- One of twelve coils of a servo motor, each round its own tooth; four in series make a phase.
- Tooth with its lining: 11.5 wide, stack 66 long. At both ends the wire turns round a half-round plastic nose of radius 5.75, centred 2.4 beyond the stack.
- Room along the tooth: 42.4 to 53.3 from the motor's axis.
- The next coil shares the slot, 30° round. A winding needle 2.4 across must still pass between them.
- One turn on every tooth gives about 0.038 N m per ampere and 2.3 V per 1000 rpm.
- The drive gives 9.5 A for 9.55 N m, and 220 V at 3000 rpm.
- Both ends leave at the rear, upright, at -6.43 and +5.5 across the tooth and 54 out, reaching 20.6 beyond the stack.
- 120,000 a year.

The drive sets the number of turns. Current asks for at least 9.55 / 9.5 / 0.038, so 27. Voltage allows at most 220 / 6.9, so 31, before the winding's own drop. I take 29.

The wire is copper, 1.3 bare and 1.34 over its enamel. At a pitch of 1.36 eight turns take 10.88, just within the 10.9 along the tooth. The turns lie in four layers of 8, 7, 8 and 6, each in the hollows of the one below. The short last layer leaves a lane of about 2.8 to the neighbour, enough for the needle.

Turns run straight through the slot and in a half circle round each nose, so the wire never meets a sharp corner. That keeps the front end turns within about 13 of the stack.

At the rear, start and finish step aside on bends of radius 3 and rise straight to their places. At rated torque the wire carries about 6.6 A/mm².

CAD program (CadQuery, mm):

```python
"""Coil."""

import math
import cadquery as cq

SHEET = 0.5
SHEETS = 132
TOOTH_W = 11
SLOT_FOOT = 42.2
LINER_T = 0.25
LINER_PROUD = 3
NOSE_LIFT = 2.4
FORMER_OUT_H = 18
WIRE = 1.34
WIRE_PITCH = 1.36
LAYERS = [range(7, -1, -1), range(7), range(7, -1, -1), range(1, 7)]  # the rows of each nested layer: 29 turns, which leave a lane of 2.8 for a needle of 2.4
CROSSOVERS = [0] * 7 + [1.1, 1.4] + [0.3] * 5 + [1, 2, 1, 0.5, 0.5, 1.3, 1.6, 1.6, 2.9, 1.8, 1.5, 1.2, 1.9, 2.2]  # how far each rear loop rides up on those under it
TERMINALS = [(-6.43, 54), (5.5, 54)]
JOG_R, FINISH_JOG, TAIL = 3, 8, 1  # the bends that lead the ends there, and the ends' height above the board
BOARD_T = 1.6
STACK_L = SHEETS * SHEET
NOSE_R = TOOTH_W / 2 + LINER_T  # of the insulator, round which the wire turns
WINDOW_FROM = SLOT_FOOT + 0.2
TURNS = [(NOSE_R + WIRE_PITCH * (0.5 + layer * math.sin(math.radians(60))), WINDOW_FROM + WIRE_PITCH * (row + 0.5 + layer % 2 / 2)) for layer, rows in enumerate(LAYERS) for row in rows]


def coil_ends():
    """For start and finish: the place in the slot, the terminal, and the height over the stack at which the wire sets out for it."""
    return [((-TURNS[0][0], TURNS[0][1]), TERMINALS[0], LINER_PROUD - 0.2), (TURNS[-1], TERMINALS[1], FINISH_JOG)]


def coil_path():
    """The points at which the wire's straight runs and arcs meet, from start to finish."""
    jogs = []
    for leg, terminal, height in coil_ends():
        offset, z = math.dist(leg, terminal), STACK_L + height
        rise = math.sqrt(offset * (4 * JOG_R - offset))
        start, end = cq.Vector(*leg, z), cq.Vector(*terminal, z + rise)
        jogs.append([start, (start + end) * 0.5, end, cq.Vector(*terminal, STACK_L + FORMER_OUT_H + BOARD_T + TAIL)])
    rear = [STACK_L + NOSE_LIFT + lift for lift in CROSSOVERS]
    points = jogs[0][::-1]
    for k, (x, y) in enumerate(TURNS):
        points += [cq.Vector(-x, y, -NOSE_LIFT), cq.Vector(x, y, -NOSE_LIFT)]
        if k < len(rear):
            points += [cq.Vector(x, y, rear[k]), cq.Vector(-TURNS[k + 1][0], TURNS[k + 1][1], rear[k])]
    return points + jogs[1]


points, heading = coil_path(), cq.Vector(0, 0, -1)
edges = []
for a, b in zip(points, points[1:]):
    straight = (b - a).cross(heading).Length < 1e-6
    edges.append(cq.Edge.makeLine(a, b) if straight else cq.Edge.makeTangentArc(a, heading, b))
    heading = edges[-1].tangentAt(1)
wire = cq.Wire.assembleEdges(edges)

result = (
    cq.Workplane(cq.Plane(origin=points[0], normal=(0, 0, -1)))
    .circle(WIRE / 2)
    .sweep(wire, transition="transformed")
)
```
